A small pawl in the handle of a surgical instrument has to be pushed into its rack, and this spring does the pushing. It lies on a straight milled seat on an 8 mm wide handle, held by an M2 pan head screw with a 4 mm head.

The pawl's heel, 2.4 mm wide and rounded, bears on it 20.8 mm from the screw's centre. The heel stands 0.85 mm above the line of the seat when the pawl is engaged and 1.65 mm above it when the pawl is fully released. I want at least 12 N on the heel in the first position and no more than 50 N in the second, or the finger release gets heavy. The spring must keep its force through washing and steam at 134 °C. We fit one per instrument, 3,000 a year.

The heel lifts the spring off the seat line by itself, so a flat strip already has its preload. That avoids a formed bend, whose springback would change the force from piece to piece.

I choose 6 × 0.8 mm strip, which fits within the handle's width. From the edge of the screw head the free length is about 19 mm, so the rate is 3EI/L³, about 21 N/mm. That gives 18 N engaged and 34 N released, inside both limits.

The stress at release is 34 × 19/0.64, about 1,000 MPa. This needs hard-rolled, stress-relieved 301 stainless with a proof stress of at least 1,200 MPa; softer strip would take a set.

The strip is about 31 mm long and runs some 4 mm past the heel, so the pawl never reaches its end. It is laser cut with a 2.2 mm screw hole, and its corners are rounded at 2.5 mm at the tail and 1 mm at the tip.

The part in FreeCAD (millimetres):

```python
"""Leaf spring. As fitted, lifted by the pawl's heel; the origin lies under the screw hole."""

import math

import FreeCAD as App
import Part
from FreeCAD import Vector

SPRING_WIDTH, SPRING_THICK, SPRING_TAIL, SPRING_TAIL_R, SPRING_TIP_R = 6, 0.8, 6, 2.5, 1
SPRING_FLAT, SPRING_BEND_R, SPRING_RISE, SPRING_LEG = 4.5, 4, 3, 20.5  # its elastic curve is drawn as one bend
SCREW_HOLE = 2.2


def side_point(x, z):
    """Point of the side view, on the spring's -Y side."""
    return Vector(x, -SPRING_WIDTH / 2, z)


def bend_point(radius, angle):
    """Side view point on the bend, at radius from its centre and at an angle in degrees from the flat."""
    turn = math.radians(angle)
    return side_point(
        -SPRING_FLAT - radius * math.sin(turn),
        SPRING_BEND_R + SPRING_THICK - radius * math.cos(turn),
    )


def leg_point(radius, along):
    """Side view point on the leg, at radius from the bend's centre and at a distance along from the bend."""
    rise = math.radians(SPRING_RISE)
    return bend_point(radius, SPRING_RISE) + Vector(-along * math.cos(rise), 0, along * math.sin(rise))


def thickness_edges(shape):
    """Straight edges that run through the spring's thickness."""
    return [e for e in shape.Edges if abs(e.Length - SPRING_THICK) < 1e-5]


outer_r = SPRING_BEND_R + SPRING_THICK

tail_bottom = side_point(SPRING_TAIL, 0)
tail_top = side_point(SPRING_TAIL, SPRING_THICK)
flat_bottom = side_point(-SPRING_FLAT, 0)
flat_top = side_point(-SPRING_FLAT, SPRING_THICK)

profile = Part.Wire([
    Part.LineSegment(tail_bottom, flat_bottom).toShape(),
    Part.Arc(flat_bottom, bend_point(outer_r, SPRING_RISE / 2), leg_point(outer_r, 0)).toShape(),
    Part.LineSegment(leg_point(outer_r, 0), leg_point(outer_r, SPRING_LEG)).toShape(),
    Part.LineSegment(leg_point(outer_r, SPRING_LEG), leg_point(SPRING_BEND_R, SPRING_LEG)).toShape(),
    Part.LineSegment(leg_point(SPRING_BEND_R, SPRING_LEG), leg_point(SPRING_BEND_R, 0)).toShape(),
    Part.Arc(leg_point(SPRING_BEND_R, 0), bend_point(SPRING_BEND_R, SPRING_RISE / 2), flat_top).toShape(),
    Part.LineSegment(flat_top, tail_top).toShape(),
    Part.LineSegment(tail_top, tail_bottom).toShape(),
])
part = Part.Face(profile).extrude(Vector(0, SPRING_WIDTH, 0))

part = part.makeFillet(SPRING_TAIL_R, [e for e in thickness_edges(part) if e.CenterOfMass.x > 0])
part = part.makeFillet(SPRING_TIP_R, [e for e in thickness_edges(part) if e.CenterOfMass.x < 0])
part = part.cut(Part.makeCylinder(SCREW_HOLE / 2, 2 * SPRING_THICK, Vector(0, 0, -SPRING_THICK)))

result = part
Part.show(result)
```
